A drone's propeller has two blades that fold for transport and swing out when it spins. This is the blade for rotors that turn clockwise seen from above, 16,000 a year.

- Propeller: 533 mm across, 178 mm pitch.
- The blade turns on a vertical 4 mm pin, 16 mm from the rotor's axis, between 13 mm washers that stand 4.8 mm apart. A spring washer above them presses them onto the blade with 47 N and takes up its tolerance.
- Two hub posts of 7.5 mm stand 16 mm inward of the pin and 11 mm to either side. The blade must fold 90° both ways clear of them.
- At 4,900 rpm, its top speed, each blade lifts 25.5 N and takes 0.65 N·m.
- It meets dust, spray and knocks from stalks, and is replaced in the field.

Centrifugal pull sizes the root. In PA6-GF30 the blade weighs about 31 g with its centre 122 mm from the axis, so it pulls with 0.031 × 0.122 × 513² = 1.0 kN. The root is a disc 20 mm across and 4.8 mm thick with a 4.2 mm bore. In the narrow neck just outside the disc that is about 19 MPa, and on the pin 52 MPa. The disc clears the posts by more than 5 mm.

Glass-filled nylon is tough, and moulding repeats a twisted shape at this number. From 75 mm outward the angle falls from 17.3° to 6°, which holds the pitch at 178 mm. The chord is widest, 48 mm, between 75 and 105 mm from the pin, and narrows to 9 mm at the tip.

The sections have 5.5% camber. The trailing edge stays about 1 mm thick so that the mould fills. Lift and root fatigue still need a spin test.

CAD program (build123d, mm):

```python
"""Clockwise blade. The origin is on the pin's axis, at half the disc's height; x runs out to the tip, and z points up."""

import math
from build123d import *

RUN_GAP = 0.2
PROP_D = 533
BLADE_R = 16
BLADE_ROOT_D = 20
BLADE_T = 4.8
BLADE_PIN_D = 4
BLADE_EDGE = 1
BLADE_CAMBER = 0.055  # of the chord, for 51 N from both blades at 4900 rpm
BLADE_ROWS = [(0, 15, 0, 4.4), (14, 16, 0, 4.4), (30, 24, 10, 4.4), (50, 39, 19, 4.1), (75, 48, 17.3, 3.6), (105, 48, 13.2, 3.1), (140, 43, 10.3, 2.7),
              (175, 36, 8.4, 2.3), (205, 29, 7.3, 2), (228, 23, 6.6, 1.8), (243, 16, 6.2, 1.6), (PROP_D / 2 - BLADE_R, 9, 6, 1.5)]


def tan(angle):
    return math.tan(math.radians(angle))


def turned(points, radii=None):
    """A solid of revolution about z through (radius, z) points; radii rounds the corners that it numbers."""
    with BuildPart() as part:
        with BuildSketch(Plane.XZ) as section:
            Polygon(*points, align=None)
            for k, radius in (radii or {}).items():
                fillet(section.vertices().sort_by_distance((*points[k], 0))[0], radius)
        revolve(axis=Axis.Z)
    return part.part


def aerofoil(x, chord, pitch, thick, hand):
    """A cambered section whose leading edge points to hand * y."""
    def point(u, lift):
        y = chord * ((0.4 if pitch else 0.5) - u)
        return Vector(x, hand * y, y * tan(pitch) + lift * thick)
    camber = 16 / 5 * BLADE_CAMBER * chord / thick if pitch else 0  # the curve follows its middle point by 5/16
    land = BLADE_EDGE / thick
    return Wire([Edge.make_bezier(point(0, 0), point(0.003, 0.5 * face), point(0.02, 0.6 * face), point(0.45, 0.6 * face + camber), point(0.99, land * face),
                                  point(0.997, land * face), point(1, 0)) for face in (1, -1)])


def blade_wing(hand):
    return Solid.make_loft([aerofoil(*row, hand) for row in BLADE_ROWS])


def blade_root():
    r, z = BLADE_ROOT_D / 2, BLADE_T / 2
    return turned([(0, -z), (r - 0.1, -z), (r, 0), (r - 0.1, z), (0, z)])


BLADE_BORE = BLADE_PIN_D + RUN_GAP
hand = -1

with BuildPart() as part:
    add(blade_wing(hand))
    add(blade_root())
    Cylinder(BLADE_BORE / 2, 2 * BLADE_T, mode=Mode.SUBTRACT)

result = part.part
```
